- Closes the top of a pipette's ring counter, so that the counter can be handled as one unit before it goes into the handle.
- Datum: spindle axis; Z 0 at the shoulders of two posts on which this part rests; X toward the front.
- Posts: at X -6.9, Y ±6.6, each ending in a 1.6 mm peg, 1.8 mm high.
- The top figure ring ends at Z -0.1 and turns.
- Spindle: 8 mm, turns and slides through.
- Pinion pin: 1.5 mm across, at X -9.8, nominally ending at Z 2.6; its length may vary by a few tenths. It must not escape.
- Handle: trough 17.1 mm wide with front radius 10.2 mm; a cross wall at Z 2.1 has a 9.7 mm wide slot, open to the back. Cover tongues stand at X -8.8, outside Y ±6.8.
- Joined by hand, without screws. 100,000 a year.

With no screws allowed, the block presses onto the pegs: its holes are 1.56 mm, 0.04 mm under them. It is a flat PA6 moulding, 2 mm thick, which leaves 0.1 mm under the handle's cross wall.

The outline follows the trough 0.1 mm inside it. At the back it stops at X -8.6, just ahead of the cover's tongues, except for a round eye between them that reaches back round the pin.

The pin needs more depth than the plate has. A 3.6 mm boss, 4 mm high, stands up into the slot of the cross wall and holds a blind seat 3.2 mm deep. The nominal pin leaves 0.6 mm there for its length tolerance, and the closed end keeps it in.

The spindle's hole is 8.4 mm, which leaves 0.2 mm a side, and its lower edge is chamfered by 0.3 mm.

CAD program (build123d, mm):

```python
"""End block. Pressed on the frame's pegs."""

from math import radians, tan
from build123d import *

DRAFT = 0.6
LEAN = tan(radians(DRAFT))
PLAY = 0.2
ON_BASE = (Align.CENTER, Align.CENTER, Align.MIN)
SEAM_X = -10
BAY_R = 10.2
BAY_HALF = 8.55
TONGUE_IN = 1.2
RING_R = 7.45
MODULE = 0.7
RING_GEAR, PINION = (20, -0.2, 6.1, RING_R + PLAY / 2), (8, 0.2, 2.1, 3.5)  # teeth, shift, root and tip radius
AXLE_BORE = 1.52
BLOCK_T = 2
EYE_R = 2.2
AXLE_SEAT, AXLE_BOSS_D, AXLE_BOSS_H = 3.2, 3.6, 4  # blind seat; the longest pin has room, the shortest stays 2 deep
PILLAR_X = -6.9
PILLAR_Y = 6.6
PEG_D = 1.6
PEG_PRESS = 0.04
AXLE_X = -MODULE * (RING_GEAR[0] + PINION[0]) / 2
BARREL_D = 8
EDGE_BREAK = 0.3


def bay_section(z, inset=0.0, back=SEAM_X - 1):
    """The trough that holds the mechanism, open toward the back."""
    r, half = BAY_R - inset, BAY_HALF - inset
    corner_x = (r**2 - half**2) ** 0.5
    mouth = half + (corner_x - back) * LEAN
    with BuildSketch(Plane.XY.offset(z)) as sketch:
        with BuildLine():
            ThreePointArc((corner_x, -half), (r, 0), (corner_x, half))
            Polyline((corner_x, half), (back, mouth), (back, -mouth), (corner_x, -half))
        make_face()
    return sketch.sketch


def block_section():
    with BuildSketch() as sketch:
        add(bay_section(0, PLAY / 2, SEAM_X + TONGUE_IN + PLAY))
        with Locations((AXLE_X, 0)):
            Circle(EYE_R)
    return sketch.sketch


with BuildPart() as block:
    extrude(block_section(), BLOCK_T)
    Hole(BARREL_D / 2 + PLAY)
    chamfer(block.edges().filter_by(GeomType.CIRCLE).filter_by(lambda e: e.is_closed).sort_by(Axis.Z)[0], EDGE_BREAK)
    with Locations((AXLE_X, 0)):
        Cylinder(AXLE_BOSS_D / 2, AXLE_BOSS_H, align=ON_BASE)
        Cylinder(AXLE_BORE / 2, AXLE_SEAT, align=ON_BASE, mode=Mode.SUBTRACT)
    with Locations((PILLAR_X, PILLAR_Y), (PILLAR_X, -PILLAR_Y)):
        Hole((PEG_D - PEG_PRESS) / 2)

result = block.part
```
